- The front of a transom socket for a removable ladder. It keeps the ladder's T-shaped foot from pulling out and carries the weight.
- Datum: top centre of the plate.
- Behind it: a plastic block 63.5 wide and 95 mm high, with the foot in a pocket.
- Bolts: four M8 or 5/16 in, 22.25 mm either side, 12.5 and 82.5 mm down.
- The foot's neck is 15.8 mm wide and comes in from above. Under it a round keel of 8.4 mm radius, centred 63.5 mm down, reaches 7.7 mm into the plate.
- The foot's shoulders are 31 mm wide and bear on the plate's back.
- Loads: 6 kN outward beside the upper bolts, possibly all on one shoulder; 1.8 kN down on the keel.
- Salt water; the user lowers the ladder in by hand.
- 2,000 needed a year.

Thickness is settled by the outward pull. One shoulder bears about 10 mm inboard of its bolt, so 6 kN bends the plate there with some 62 Nm. Taking the top 34 mm of the plate, less the 8.7 mm bolt hole, a thickness of 10 mm gives 62,000 / 422 = 147 MPa. Plain 316 yields at about 205 MPa. At 8 mm the same sum gives 230 MPa, so 10 mm it is.

The slot is 16.8 mm wide, 0.5 mm clear of the neck on each side, and open at the top. Its round end has the keel's radius, so the weight rests on steel and not on the plastic block. The mouth flares by 2 mm a side over 4 mm to guide the ladder in.

The outline and slot are laser cut. The 8.7 mm bolt holes are smaller than the plate is thick, so they are drilled. Tumbling takes off the sharp edges, and passivating cleans the surface for salt water.

The model, in CadQuery:

```python
"""Face plate."""

import cadquery as cq

TUBE_D = 22.2
CRANK = 20  # from the ladder's mid-plane to the middle of its tubes
THRUST_T, BLADE_H, BLADE_GAP = 1, 63.5, 0.5
SIDE_PLAY = 0.5
PLATE_W = 63.5
PLATE_H = 95
PLATE_T = 10
BOLT_DX, BOLT_DY, BOLT_HOLE = 44.5, 70, 8.7  # for M8 or 5/16-18 transom bolts with heads up to 6 high
FLARE, FLARE_L = 2, 4  # the mouths of slot and pocket
TUBE_R = TUBE_D / 2
HEAD_Y = CRANK - TUBE_R  # from the ladder's mid-plane to the inner side of its tubes
BLADE_T = HEAD_Y - THRUST_T - BLADE_GAP
SLOT_R = BLADE_GAP + BLADE_T + SIDE_PLAY
BOLTS = [(x * BOLT_DX / 2, (y * BOLT_DY - PLATE_H) / 2) for y in (1, -1) for x in (-1, 1)]


def flared(width):
    """The mouth of a slot that opens at y = 0."""
    return (
        cq.Workplane("XY")
        .polyline([(-width / 2 - FLARE, 0), (-width / 2, -FLARE_L), (width / 2, -FLARE_L), (width / 2 + FLARE, 0)])
        .close()
    )


drilled = True

slot = cq.Workplane("XY").slot2D(2 * BLADE_H + 2 * SLOT_R, 2 * SLOT_R, 90).extrude(PLATE_T)

plate = (
    cq.Workplane("XY")
    .moveTo(0, -PLATE_H / 2)
    .rect(PLATE_W, PLATE_H)
    .extrude(PLATE_T)
    .cut(slot)
    .cut(flared(2 * SLOT_R).extrude(PLATE_T))
)
if drilled:
    plate = plate.cut(cq.Workplane("XY").pushPoints(BOLTS).circle(BOLT_HOLE / 2).extrude(PLATE_T))

result = plate
```
